In a single-lever mixer cartridge, this part links the lever's stem to the upper ceramic disc. Heights are from the disc's top face.

- The disc has two blind holes, 3.05 across and 1.8 deep, 8.5 to each side of its centre.
- A holder's flat face lies 2.5 above the disc. It has a track 12.1 wide, 17.6 long and 2.4 deep. Rubber seals below the discs press disc and part up against it with about 120 N.
- The stem ends in a round toe, 5 across and 9 wide, which moves 2.66 each way along the track. Its centre dips to 2.9 at mid-travel.
- The toe pushes with up to 60 N. The holder also turns 50 degrees each way and must take the disc along.
- Lost motion must be small.
- All this happens inside a 31.8 bore, in silicone grease. 20,000 are needed a year.

It slides on the holder under load, so I mould it in acetal. A 24 mm plate, 2.5 thick, fills the gap between disc and holder; at full travel its edge is 14.7 from the axis, inside the 15.9 radius of the bore.

A 12 × 12 block, 2.2 high, runs in the track and turns with it. The toe works in a 9.4 × 5.1 slot, so only 0.1 of motion is lost there. The slot goes right through: the toe comes within 0.4 of the disc, too little for a floor. The walls it pushes are 3.45 thick.

Two 3 mm pegs, 1.5 long, drive the disc. At 60 N they see 60 / (2 × 7.1) = 4 MPa in shear. The mould parts at the plate's top, and the gate is at the side, so that no weld line falls in a pushed wall.

CAD program (CadQuery, mm):

```python
"""Disc carrier. The disc's top face is at z = 13.3."""

import cadquery as cq

PLAY = 0.1
CARRIER_Z = 13.3
HOLDER_Z = 15.8
DRIVE_PEGS = [(-8.5, 0), (8.5, 0)]
KEY_D = 3
BLOCK = 12
BLOCK_H = 2.2
TOE_D = 5
STEM = 9

result = (
    cq.Workplane("XY", origin=(0, 0, CARRIER_Z))
    .circle(24 / 2)
    .extrude(HOLDER_Z - CARRIER_Z)
    .faces(">Z")
    .workplane()
    .rect(BLOCK, BLOCK)
    .extrude(BLOCK_H)
    .faces(">Z")
    .workplane()
    .rect(STEM + 0.4, TOE_D + PLAY)
    .cutThruAll()
    .faces("<Z")
    .workplane()
    .pushPoints(DRIVE_PEGS)
    .circle(KEY_D / 2)
    .extrude(1.5)
)
```
